Each wheel axle of a sewer crawler leaves the hull through this part, which holds the axle's outer bearing and its seals. All distances run outward from the gear cover's outer face, about the axle.

The cover, 4 mm thick, has a 40 mm bore. Behind it the hull has five M4 threads on a 31.5 mm radius, 45° apart, over the half circle that faces away from the gears. The axle is 17 mm. Its 17 x 30 x 7 bearing stands from 3 to 10, then comes a 22 x 30 shim ring, 0.2 to 0.8 thick, which sets 0.1 to 0.2 of end float. Two 17 x 28 x 7 lip seals start at 12. The wheel's hub turns round all this: a skirt of 38 bore begins at 11 and is closed at 28.

The wheel's load alone puts up to 740 N on the bearing. Inside is air at up to 1.5 bar, outside water and grit. 400 a year.

Grit will work into the gap beside the turning hub and would wear through an anodised coat, so I turn the carrier from stainless steel.

A 39.95 mm spigot, 3.5 long, centres it in the cover. The bearing's 30 mm bore ends at 10.65, which leaves room for the bearing, the float and a middling shim. A web with a 25 mm hole separates it from the seals' 28 mm bore and takes the axle's thrust through the shim.

The nose is 36 mm across and ends at 27. It stands 1 mm inside the hub's skirt and 1 mm short of its floor, while the flange stops 1 mm before the skirt's edge. Dirt has to turn two corners to reach the seals.

The flange is 72 x 10 mm. Its back has a groove for a 1.5 mm O-ring at 23.5 mm radius, inside the screws, so their holes need no seals. Counterbores leave 6 mm under the screw heads.

The model, in CadQuery:

```python
"""Seal carrier."""

import cadquery as cq

CLEARANCE = {2: 2.4, 2.5: 2.9, 3: 3.4, 4: 4.5, 5: 5.5, 6: 6.6}
LEAD_IN = 0.4
BIG_CORD = 1.5
GROOVE = {BIG_CORD: (2.0, 1.15)}  # width, depth
HULL_X = 62
COVER_T = 4
COVER_SCREW_R = 31.5
COLLAR = (20, 67, 69)
B6903 = (17, 30, 7)
AXLE_SEAL = (17, 28, 7)
CARRIER_D, CARRIER_T, CARRIER_SPIGOT, CARRIER_NOSE, CARRIER_SEAL_R = 72, 10, 40, (36, 93), 23.5
SEAL_X = 78
CARRIER_SHIM, AXLE_FLOAT = (22, 30, 0.5), 0.15  # DIN 988, chosen from 0.2 to 0.8 thick to leave each axle 0.1 to 0.2 of end float


def section(*points):
    """Half of a round piece, from corners (diameter, z); a third number is that corner's chamfer."""
    outline = []
    for before, p, after in zip([points[-1], *points], points, [*points[1:], points[0]]):
        here = cq.Vector(p[0] / 2, p[1])
        if len(p) > 2:
            outline += [here + (cq.Vector(q[0] / 2, q[1]) - here).normalized() * p[2] for q in (before, after)]
        else:
            outline.append(here)
    return cq.Workplane("XZ").polyline([(v.x, v.y) for v in outline]).close()


OUTSIDE_X = HULL_X + COVER_T
CARRIER_SEAT_X = COLLAR[2] + B6903[2] + AXLE_FLOAT + CARRIER_SHIM[2]


def make_seal_carrier():
    seat, seals, nose = CARRIER_SEAT_X - OUTSIDE_X, SEAL_X - OUTSIDE_X, CARRIER_NOSE[1] - OUTSIDE_X
    carrier = section(
        (B6903[1], -3.5, LEAD_IN), (CARRIER_SPIGOT - 0.05, -3.5, 0.5), (CARRIER_SPIGOT - 0.05, 0), (CARRIER_D, 0, 0.3), (CARRIER_D, CARRIER_T, 0.6),
        (CARRIER_NOSE[0], CARRIER_T), (CARRIER_NOSE[0], nose, 0.8), (AXLE_SEAL[1], nose, 0.6), (AXLE_SEAL[1], seals),
        (25, seals), (25, seat), (B6903[1], seat),
    ).revolve(360, (0, 0, 0), (0, 1, 0))

    width, depth = GROOVE[BIG_CORD]
    groove = cq.Workplane("XY").circle(CARRIER_SEAL_R + width / 2).circle(CARRIER_SEAL_R - width / 2).extrude(depth)

    return (
        carrier.cut(groove)
        .copyWorkplane(cq.Workplane("XY", origin=(0, 0, CARRIER_T)))
        .polarArray(COVER_SCREW_R, -90, 180, 5)
        .cboreHole(CLEARANCE[4], 7.4, CARRIER_T - 6)
    )


result = make_seal_carrier()
```
